In a typewriter, this piece turns the type wheel by a 2.1 mm pin at 12 mm from the shaft axis. It sits on a steel hub seat of 7.015 to 7.030 mm diameter, which leaves 1.2 mm of length for it in front of a locking lip. An 18 mm plastic disc in front leans on it and passes on up to 40 N when a wheel is pushed home. The pin comes from the front and reaches 1.3 mm behind this piece's front face. Motor torque is at most 85 mNm. When the motor is installed, whatever reaches beyond 11 mm radius must pass a notch 6 mm wide that ends at 16 mm. Indoor use; make 100,000 a year.

The torque puts only 0.085 / 0.012 = 7 N on the pin, so a flat stamping is ample. I use 1.2 mm S355, tumbled and zinc-plated.

The root is a full 18 mm circle, which backs the plastic disc right to its edge. From it a short arm runs out to a 2.4 mm end radius. It ends at 14.4 mm from the axis and is at most 5 mm wide beyond 11 mm radius, so it goes through the notch. Fillets of 3 mm join arm and circle. Bending where the arm leaves the circle is about 4 MPa.

Stamping alone won't hold a press fit, so the 7 mm bore is reamed to H6. It is 0.006 to 0.030 mm tight on the seat. I estimate at least 0.2 N m of grip, or 57 N along the axis, before the lip adds its share. The pin's hole is 2.2 mm, countersunk to 2.7 mm on the front so that the pin finds it.

The part in build123d (millimetres):

```python
"""Drive arm."""

from build123d import *

SEAT_D = 7
DISC_D = 18
ARM_T = 1.2
ARM_REACH = 12
ARM_END_R = 2.4
ARM_HOLE = 2.2
ARM_SINK = 2.7
ARM_ROOT_W = 5.6
ARM_BLEND = 3


def arm_outline():
    with BuildSketch() as outline:
        Circle(DISC_D / 2)
        Polygon((ARM_REACH / 2, -ARM_ROOT_W / 2), (ARM_REACH, -ARM_END_R), (ARM_REACH, ARM_END_R), (ARM_REACH / 2, ARM_ROOT_W / 2), align=None)
        fillet(outline.vertices().filter_by_position(Axis.X, ARM_REACH / 2, DISC_D / 2 - 0.1), ARM_BLEND)
        with Locations((ARM_REACH, 0)):
            Circle(ARM_END_R)
    return outline.sketch


with BuildPart() as arm:
    extrude(arm_outline(), ARM_T)
    Hole(SEAT_D / 2)
    with Locations((ARM_REACH, 0, ARM_T)):  # takes the type wheel's driving pin
        CounterSinkHole(ARM_HOLE / 2, ARM_SINK / 2, counter_sink_angle=90)

result = arm.part
```
